A bench vacuum pump is shipped with its inlet closed, and the user pulls the closure off by hand before fitting a hose. The inlet is an upright steel pipe, 30 mm outside, plated smooth, with the last 2 mm chamfered to 28 mm and at least 45 mm of its length free; traces of mineral oil may be on it. The closure must stay on through transport, keep dirt and damp out, go back on for storage, and lift straight off with the pump standing in its bay, which leaves 37 mm above the pipe's end; it never sees vacuum, and 3,000 are needed a year.

A plain rubber cap holds by its own stretch and needs no clip or thread. I mould it in nitrile, since the pipe may be oily.

The bore is 29.2 mm on a 30 mm pipe, so the skirt stretches by 2.7%. It is 21 mm deep, of which 19 mm grips below the chamfer. With a 2.9 mm wall and rubber of about 4 MPa modulus, the pressure on the pipe is 4 x 0.027 x 2.9 / 15 = 0.021 MPa. Over 1,790 mm² and at a friction of 0.5 that makes a pull of some 19 N, which a hand manages easily; the real figure is to be tested with oil on the pipe.

The top is 3.5 mm thick, which makes the cap 24.5 mm high. It needs that much height to clear the pipe's end, and 37 mm is there.

The mould parts where the 35 mm skirt meets the 36 mm head.

The part in OpenSCAD (millimetres):

```openscad
// Inlet cap.

$fn = 96;

INLET_D = 30;
INLET_CAP_DEEP = 21;
INLET_CAP = [[17.5, 0], [17.5, 19], [18, 19.5], [18, 24.5]];
TOP_FILLET = 1;

eps = 0.01;

outline = INLET_CAP;
spigot = INLET_D;
deep = INLET_CAP_DEEP;

// Blind hole going up from z = 0
module bore(d, depth) {
    translate([0, 0, -eps])
        cylinder(d = d, h = depth + eps);
}

// Solid of revolution, its top outer edge rounded by r
module turned(outline, r) {
    last = len(outline) - 1;
    top = outline[last];
    steps = $fn / 4;
    rotate_extrude()
        polygon(concat(
            [[0, outline[0][1]]],
            [for (i = [0 : last - 1]) outline[i]],
            [for (i = [0 : steps])
                let (a = 90 * i / steps)
                [top[0] - r + r * cos(a), top[1] - r + r * sin(a)]],
            [[0, top[1]]]
        ));
}

difference() {
    turned(outline, TOP_FILLET);
    bore(spigot - 0.8, deep);
}
```
